The camera yoke of a drone rolls about a horizontal shaft, and this part carries the yoke's 25 mm cross tube on the end of that shaft. With the roll axis as origin, x down and y across, the shaft offers a flat 30 mm flange with a 14.96 mm spigot, 2 mm long, and three M3 screws at radius 11 mm, the first 3° from x because the shaft's support leans; the tube runs across at x = 15.9 mm, in two split clamps at y = ±38 mm whose M3 bolts stand 16 mm above and below it. About 1.5 kg hangs 113 mm in front, the drive turns it with up to 3 N m, and 100 parts a year are wanted for outdoor use.

Shaft flange and clamps both offer flat faces, so one routed plate of anodised 7075 aluminium joins them. At 2 mm it is as thick as the spigot is long.

The yoke's weight makes 1.5 × 9.81 × 0.113 = 1.7 N m, which twists the two wings between shaft and clamps with about 0.83 N m each. At the narrowest place a wing has 24 mm of width left, so the shear stress is roughly 3 × 830 / (24 × 4) = 26 MPa. Aluminium carries that easily.

The wings form a rectangle of 40 × 86 mm, centred on the tube, with a 17 mm radius round the shaft to back its flange. Each wing has a 16 mm opening. The three screw holes are turned by 3°, which cancels the lean of the shaft's support and leaves the cross tube level.

CAD program (FreeCAD, mm):

```python
"""Roll plate. The roll axis lies at the origin, and +x points down."""

import math
import FreeCAD as App
import Part
from FreeCAD import Vector

PLATE = 2
M3_HOLE = 3.2
CORNER = 3  # radius of routed corners
CLAMP_H = 18
BOLT_Y = 16
FACE = CLAMP_H + PLATE  # from a tube's axis to the outside of a plate on its clamp
PULLEY_BORE = 15
PULLEY_BOLT_R = 11
YOKE_REACH = 114
YOKE_RISE = 8
DROP_LEAN = 3  # degrees by which the shaft's support leans, so that the yoke hangs balanced on the roll axis
CHEEK_NOSE = 17
BAR_DROP = YOKE_REACH * math.sin(math.radians(YOKE_RISE))
BAR_CLAMP_Y = 38


def polar(angle, r, across=0):
    a = math.radians(angle)
    return r * math.cos(a) - across * math.sin(a), r * math.sin(a) + across * math.cos(a)


def circle_of(r, count, start=0):
    return [polar(start + 360 * k / count, r) for k in range(count)]


def clamp_holes(radii, angles=(0,)):
    return [polar(a, r, y) for a in angles for r in radii for y in (-BOLT_Y, BOLT_Y)]


def holes(points, d=M3_HOLE):
    return [Part.makeCylinder(d / 2, PLATE, Vector(x, y, 0)) for x, y in points]


def round_corners(shape, radius=CORNER):
    """Rounds every corner at which the outline breaks."""
    return shape.makeFillet(radius, [e for e in shape.Edges if e.BoundBox.ZLength > PLATE / 2])


width = 2 * BAR_CLAMP_Y + 10
nose = Part.makeCylinder(CHEEK_NOSE, PLATE)
bar = Part.makeBox(2 * FACE, width, PLATE, Vector(BAR_DROP - FACE, -width / 2, 0))
plate = round_corners(nose.fuse(bar).removeSplitter())

cuts = holes([(0, 0)], PULLEY_BORE)
cuts += holes(circle_of(PULLEY_BOLT_R, 3, DROP_LEAN) + [(BAR_DROP + x, y) for y, x in clamp_holes((-BAR_CLAMP_Y, BAR_CLAMP_Y))])
cuts += holes([(BAR_DROP + 3, y) for y in (-22, 22)], 16)

result = plate.cut(cuts)
Part.show(result)
```
